The shoulder of a robot arm needs a fixed end stop for both directions. Heights are from the reducer's flange; angles are from the stop's middle, about the joint's axis.

- Fixing: six M8 screws on a 175 circle at ±11.25°, ±33.75° and ±56.25°, through the flange.
- Inside stands the reducer's case, 160 mm across. Outside, the casting is clear to 222 mm.
- The moving arm passes at height 26. Its rib, radii 82.5 to 107, reaches down to 9.5. At the ends of the working range the rib's faces stand at ±73.5°.
- A rubber buffer goes in each end: 12 thick, 14.5 long, with a nose 12 wide and a cross key of 18 × 8 at its back. It stands 2.5 proud and is touched 2° past the range.

The stop holds 1,029 N m in coolant mist. Make 800 a year.

Contact must come at 71.5°. The buffer's 2.5 mm is 1.5° at the mean radius of 94.5 mm, so the steel ends at 70° and the segment spans 140°.

It lies between radii 81 and 108, which clears the case by 1 mm and the casting by 3. At 22 mm thick it faces the rib over 12.5 mm of height and leaves 4 mm to the arm. The screw heads sit in counterbores 7 deep, stand 1 mm proud and still clear by 3.

Each buffer has a milled pocket 12 deep. Its mouth is 14 wide, so the rubber can bulge until it is flush. Then the steel beside it bears: 1,029 / 0.0945 = 10.9 kN on about 10 × 12.5 mm, or 87 MPa. S355 takes that without hardening.

The outline is laser cut from plate, because an arc this long would waste a block on the mill. Holes and pockets follow, then paint against the mist.

CAD program (CadQuery, mm):

```python
"""Stop segment. It lies on the flange at z = 0, about the joint's axis; its middle stands at 84.75° from the x axis."""

import math
import cadquery as cq


def polar(radius, *angles):
    return [(radius * math.cos(math.radians(a)), radius * math.sin(math.radians(a))) for a in angles]


def circle_of(count, diameter, start=0.0):
    return polar(diameter / 2, *(start + 360 * k / count for k in range(count)))


CLEARANCE = {3: 3.4, 4: 4.5, 5: 5.5, 6: 6.6, 8: 9, 10: 11, 14: 15.5}
RV40_PCD, RV40_BOLTS, RV40_THREAD = 175, 16, 8
J2_CASE_TURN = 6
SEGMENT_SCREWS, SEGMENT_RADII, SEGMENT_ARC, SEGMENT_T = slice(1, 7), (81, 108), 140, 22
SEGMENT_ANGLE, SEGMENT_R = J2_CASE_TURN + 3.5 * 360 / RV40_BOLTS, sum(SEGMENT_RADII) / 2
SHOULDER_BUFFER_T = 12
BUFFER_NOSE = 12
BUFFER_SUNK = 12
BUFFER_KEY = (18, 8)


def sector(radii, start, arc):
    """The outline between two radii and two angles."""
    inner, outer = (polar(r, start, start + arc / 2, start + arc) for r in radii)
    return (
        cq.Workplane("XY")
        .moveTo(*inner[0])
        .lineTo(*outer[0])
        .threePointArc(outer[1], outer[2])
        .lineTo(*inner[2])
        .threePointArc(inner[1], inner[0])
        .close()
    )


def buffer_seat(side):
    """The pocket for a buffer in one end of the segment: its mouth and its keyway."""
    floor = cq.Workplane("XY", origin=(0, 0, SEGMENT_T - SHOULDER_BUFFER_T))
    width = BUFFER_NOSE + 2  # with room for the rubber to bulge
    mouth = floor.center(SEGMENT_R, 0).slot2D(8 + width, width, 90).extrude(SHOULDER_BUFFER_T + 0.5)
    keyway = (
        floor.center(SEGMENT_R, side * (BUFFER_KEY[1] / 2 - BUFFER_SUNK))
        .slot2D(*BUFFER_KEY)
        .extrude(SHOULDER_BUFFER_T + 0.5)
    )
    return mouth.union(keyway).rotate((0, 0, 0), (0, 0, 1), SEGMENT_ANGLE + side * SEGMENT_ARC / 2)


segment = (
    sector(SEGMENT_RADII, SEGMENT_ANGLE - SEGMENT_ARC / 2, SEGMENT_ARC)
    .extrude(SEGMENT_T)
    .edges("|Z")
    .fillet(1.5)
    .faces(">Z")
    .workplane(origin=(0, 0, 0))
    .pushPoints(circle_of(RV40_BOLTS, RV40_PCD, J2_CASE_TURN)[SEGMENT_SCREWS])
    .cboreHole(CLEARANCE[RV40_THREAD], 15, 7)
)
for side in (1, -1):
    segment = segment.cut(buffer_seat(side))

result = segment
```
